- One of four straight legs of a 3.3 kg training quadcopter. Heights are above the ground.
- The upper end slips into a socket with an 11.2 mm bore. Its mouth is at 196.8 mm and its floor at 215.3 mm.
- A threaded plug, turned to suit, closes the top and needs 1 mm under the floor. One M3 screw enters from the side at 209.3 mm and holds the leg through this plug.
- Below, a rubber foot 8 mm thick, picked to suit, is pressed in.
- Hard landings bring up to 430 N along the leg, and trainees also drag it sideways. The socket's root, at 222 mm, yields at 23 N m and is costly to change. The leg must give way first.
- It is swapped at the field.
- Grass, damp soil, 0 to 35 °C.
- 600 a year, and spares.

This leg is meant to be the cheap part that bends. The socket's root yields when the foot is pushed sideways with 23 / 0.222 = 104 N, so the leg must yield below that.

An 11 mm tube with a 1 mm wall has a section modulus of 72 mm³. In 6061 at 240 MPa it yields at 17.3 N m. At the socket's mouth, 0.197 m up, that is 88 N. A 2 mm wall would hold until 133 N and pass the damage on to the socket. Along its length the tube is ample: 430 N on 31 mm² is 14 MPa, and it buckles only at about 1.7 kN.

Stock tube is sawn to 206.3 mm, which fits between the foot and the plug's collar. A single 3.4 mm hole, 5 mm below the top and through one wall only, passes the screw into the plug. It lies inside the socket, away from the bending. Black anodising keeps damp soil off the metal.

The part in CadQuery (millimetres):

```python
"""Leg. z = 0 is its top end, 214.3 mm above the ground; it runs down to -z."""

import cadquery as cq

M3_CLEAR = 3.4
ARM_Z, PLATE_T = 222, 1.2
PLATE_Z = ARM_Z - PLATE_T
LEG_D, LEG_WALL = 11, 1
FOOT_H = 8
SOCKET_L = 24
SOCKET_DEPTH = 18.5
PLUG_COLLAR = 1
SOCKET_FLOOR = PLATE_Z - SOCKET_L + SOCKET_DEPTH
LEG_TOP = SOCKET_FLOOR - PLUG_COLLAR
LEG_L = LEG_TOP - FOOT_H
LEG_SCREW_DROP = 5  # below the leg's top

screw_hole = (
    cq.Workplane("YZ", origin=(0, 0, -LEG_SCREW_DROP))
    .circle(M3_CLEAR / 2)
    .extrude(LEG_D)
)

leg = (
    cq.Workplane("XY")
    .circle(LEG_D / 2)
    .circle(LEG_D / 2 - LEG_WALL)
    .extrude(-LEG_L)
    .cut(screw_hole)
)

result = leg
```
